A turning plate on the free-running end of a workpiece positioner; the customer fits his own fixture to it.
- Fixtures are up to 860 mm across. Their hole patterns aren't known yet.
- Behind it sits a slewing ring with an insulating disc. Eight M16 screws come from behind on a 530 mm circle, the first 22.5° from horizontal, and enter 21 mm.
- It carries half of a 2,000 kg workpiece, about 10 kN.
- The front must be flat and free of screw holes, as spatter settles in them.
- The shop's lathe swings 600 mm.
- Handled by crane and by hand.
- Two per system, 24 a year.

A disc for 860 mm fixtures is too big for the lathe, so nothing about it may depend on turning. It is cut by plasma from 40 mm S355 plate and pressed flat to within half a millimetre, since rolled plate may be bowed by more than the grinding takes off. Then both faces are ground, half a millimetre each, to 39 mm. The cut rim stays as it is, since nothing runs on it; only its edges are broken by 0.5 mm.

I make it 950 mm across, which leaves 45 mm outside the largest fixture.

The eight M16 holes are blind and drilled from the back. Threads run 25 mm deep, past the screws' 21, and the drill goes on to 31. That leaves 8 mm of solid steel in front, and about 4 mm at the tip of the drill's point, so no screw hole shows on the face. The rest of the face stays blank for the customer's holes, with 39 mm to tap into, except in front of the insulating disc, from 440 to 594 mm across. There his holes must miss the eight screws and stay blind, drilled no deeper than 31 mm: a screw that came through would pierce the disc and lead welding current into the bearing. There is a 44 mm bore in the middle. The plate weighs about 217 kg.

The model, in FreeCAD:

```python
"""Tail faceplate."""

import math
import FreeCAD as App
import Part
from FreeCAD import Vector


def circle(pcd, n, start=None, x=0, y=0):
    """A bolt circle; unless start is given, its holes straddle the x axis."""
    turns = [math.radians((180 / n if start is None else start) + 360 * k / n) for k in range(n)]
    return [(x + pcd / 2 * math.cos(t), y + pcd / 2 * math.sin(t)) for t in turns]


PITCH = {2: 0.4, 2.5: 0.45, 3: 0.5, 4: 0.7, 5: 0.8, 6: 1, 8: 1.25, 10: 1.5, 12: 1.75, 16: 2, 20: 2.5, 24: 3}
GRIND = 0.5
EDGE_BREAK = 0.5  # on the long cut edges that a hand meets
TABLE_D = 950
TABLE_T = 40 - 2 * GRIND
TABLE_BORE = 44
RING_OUTER_HOLES = circle(530, 8)


def holes(p, d, spots, z0, z1):
    return p.cut([Part.makeCylinder(d / 2, abs(z1 - z0), Vector(x, y, min(z0, z1))) for x, y in spots])


def blind_taps(p, m, spots, mouth, end):
    """Threads from mouth to end, with the tap drill three pitches deeper."""
    p = holes(p, m, spots, mouth, end)
    return holes(p, tap_drill(m), spots, end, end + math.copysign(3 * PITCH[m], end - mouth))


def break_rim(p, *sides):
    """Breaks a plate's outline on the faces that look these ways."""
    rims = [max(p.Faces, key=lambda f: f.CenterOfMass.dot(way)).OuterWire for way in sides]
    return p.makeChamfer(EDGE_BREAK, [edge for rim in rims for edge in rim.Edges])


def tap_drill(m):
    return round(m - PITCH[m] + 0.001, 2 if m < 3 else 1)


def ring(inner, outer, z0, z1):
    base = Vector(0, 0, z0)
    return Part.makeCylinder(outer / 2, z1 - z0, base).cut(Part.makeCylinder(inner / 2, z1 - z0, base))


Z = Vector(0, 0, 1)

p = ring(TABLE_BORE, TABLE_D, 0, TABLE_T)
p = blind_taps(p, 16, RING_OUTER_HOLES, 0, 25)
p = break_rim(p, Z, -Z)

result = p
Part.show(result)
```
